The front foot of a toy animal is made of two upright rods side by side. They are joined higher up, and need a second tie near the floor.
- Rods: 10 mm wide and touching, with holes 10 mm apart. The ends are rounded at 5 mm radius about these holes, and the tie may not reach below them.
- Holes: 7.8 mm on a land from 3.2 mm deep, wider toward a mouth of 8.6 x 0.8 mm.
- On its other side the piece offers one peg for the same kind of hole, midway between the two, for use in other animals.
- The foot carries up to the toy's whole weight, 3 N, and scrapes on the floor.
- Pushed on by a child and held by its own grip.
- 60,000 a year.

A small plate with pegs does this without loose pins. Two pegs stand on one face, 10 mm apart, and one in the middle of the other.

The plate is 20 x 10 with rounded ends, so it ends level with the rods' tips, 5 mm from the holes, and doesn't touch the floor first. It is 1.6 thick, close to the 1.4 wall of the pegs, so the whole piece cools evenly. The load is small; the plate only has to stay flat while a thumb presses on it.

Each peg is 4.6 long and hollow, with a 5 mm bore, and gives a little as it goes in. It is 7.86 near the tip and thickens toward the root with the same draft as the hole, so it grips along its length and not just at one edge. ABS is tough enough for a foot. The mould parts at the plate's wide face, with the pegs drawn straight out of both halves.

CAD program (build123d, mm):

```python
"""Connector."""

from functools import cache
from math import radians, tan
from build123d import *

PITCH = 10
BORE = 7.8  # every socket and rod hole: 8 nominal, less for a wall that fills
SOCKET_DEPTH = 4.8
LAND = 1.8  # the straight part of a hole
GRIP = 0.06  # of a plain peg: about 50 N to pull, and under 0.6% of strain in a rod's eye; the kit's moulds are run in to 0.02
PEG, PEG_LENGTH, PEG_BORE = BORE + GRIP, 4.6, 5
LEAD_IN = 0.3
ROUND_DRAFT = 1
SLOPE = tan(radians(ROUND_DRAFT))
ROD = 10
CONNECTOR_PLATE = 1.6
LEFT, RIGHT = -1, 1
SIDES = (LEFT, RIGHT)
UP = (0, 0, 1)
DOWN = (0, 0, -1)


def turned(*points):
    """A solid of revolution about z through (diameter, z) points."""
    with BuildPart(mode=Mode.PRIVATE) as solid:
        with BuildSketch(Plane.XZ):
            Polygon(*[(d / 2, z) for d, z in points], align=None)
        revolve(axis=Axis.Z)
    return solid.part


@cache
def peg():
    """A standard hollow peg standing on z = 0; it has the socket's draft, so that it grips evenly."""
    lead = SOCKET_DEPTH - LAND
    return turned((PEG_BORE, 0), (PEG + 2 * SLOPE * lead, 0), (PEG, lead), (PEG, PEG_LENGTH - LEAD_IN), (PEG - 2 * LEAD_IN, PEG_LENGTH), (PEG_BORE + 2 * SLOPE * PEG_LENGTH, PEG_LENGTH))


def face(origin, normal):
    return Location(Plane(origin, z_dir=normal))


@cache
def make_connector():
    """Two pegs below the plate, one above it."""
    with BuildPart() as connector:
        with BuildSketch():
            SlotOverall(2 * PITCH, ROD)
        extrude(amount=CONNECTOR_PLATE, taper=ROUND_DRAFT)
        with Locations(face((0, 0, CONNECTOR_PLATE), UP), *[face((s * PITCH / 2, 0, 0), DOWN) for s in SIDES]):
            add(peg())
    return connector.part


result = make_connector()
```
